This piece closes the front of a sweeper's welded steel frame and ties its two side walls together. Dimensions are from the centre plane and the ground.

- Side walls: 5 thick, outer faces at 270 either side, front edges reaching from height 197 to 395.
- Deck: its underside is at 395, and it reaches 5 ahead of the walls.
- Two ribs, 64 either side, meet the piece from behind between 315 and 395. Together they bring up to 1.8 kN vertically from the front wheel.
- Brush boxes pass at 286 either side. Raised brush discs come up to height 189 below the ends.
- A sensor bracket sits on the front face, with two M5 screws 18 either side at height 345.
- The sensor's 5 mm cable passes at the centre, height 306, in a grommet made for a 12 hole.

It lives outdoors, in wet and grit. Yearly need: 100.

A flat plate does all of this. It is S235, 5 thick, 540 wide and 198 high, laser-cut, welded into the frame and powder coated with it.

The plate covers the ends of both walls and stops flush with their outer faces, which leaves 16 to each brush box. Its top fits under the deck. Its lower edge at 197 lines up with the walls and stays 8 above the raised brush discs.

The ribs load it on edge. Each brings 0.9 kN, 204 from a wall: 184 Nm on a section modulus of 32,700 mm³, or under 6 MPa. Strength therefore doesn't set the thickness. The M5 threads are better served by 5 mm, which gives them six turns, so the bracket needs no nuts behind the plate.

The 12 hole takes the cable's grommet. There are no bends, so the piece leaves the laser ready for tapping.

The model, in build123d:

```python
"""Bumper."""

import math
from build123d import *

DECK_Z = 400
GROMMET_HOLE = {3: 9, 5: 12, 7: 14}  # by the cable that the grommet grips
PLATE = 5
UNDER = DECK_Z - PLATE
WALL_X = 270
BUMPER_Z = 197
FRONT_LEAD_Z = 306
LIDAR_BRACKET_SCREWS = ((-18, 345), (18, 345))


def both_sides(half):
    """A whole outline from its half at +x."""
    return [*half, *((-c[0], *c[1:]) for c in reversed(half) if c[0])]


def anticlockwise(corners):
    corners = list(corners)
    area = sum(a[0] * b[1] - a[1] * b[0] for a, b in zip(corners, corners[1:] + corners[:1]))
    return corners if area > 0 else corners[::-1]


def turns(corners):
    """For each corner (x, y, radius): its point, the directions in and out, its radius, and 1 for a left turn or -1."""
    points = [Vector(*c[:2]) for c in corners]
    for k, (p, c) in enumerate(zip(points, corners)):
        a, b = (p - points[k - 1]).normalized(), (points[(k + 1) % len(points)] - p).normalized()
        yield p, a, b, c[2] if c[2:] else 0, math.copysign(1, a.cross(b).Z)


def outline(corners):
    """The face inside a polygon with rounded corners."""
    ends, edges = [], []
    for p, a, b, r, _ in turns(anticlockwise(corners)):
        reach = r * abs(a.cross(b).Z) / (1 + a.dot(b))
        ends.append((p - a * reach, a, p + b * reach, r))
    for k, (start, way, end, r) in enumerate(ends):
        edges.append(Edge.make_line(ends[k - 1][2], start))
        if r:
            edges.append(Edge.make_tangent_arc(start, way, end))
    return Face(Wire(edges))


half_width = WALL_X
low = BUMPER_Z
high = UNDER
taps = LIDAR_BRACKET_SCREWS
holes = [((0, FRONT_LEAD_Z), GROMMET_HOLE[5])]

with BuildPart() as plate:
    with BuildSketch(Plane.XZ):
        add(outline(both_sides(((half_width, low), (half_width, high)))))
        for place, d in (*((p, 5) for p in taps), *holes):
            with Locations(place):
                Circle(d / 2, mode=Mode.SUBTRACT)
    extrude(amount=-PLATE)

result = plate.part
```
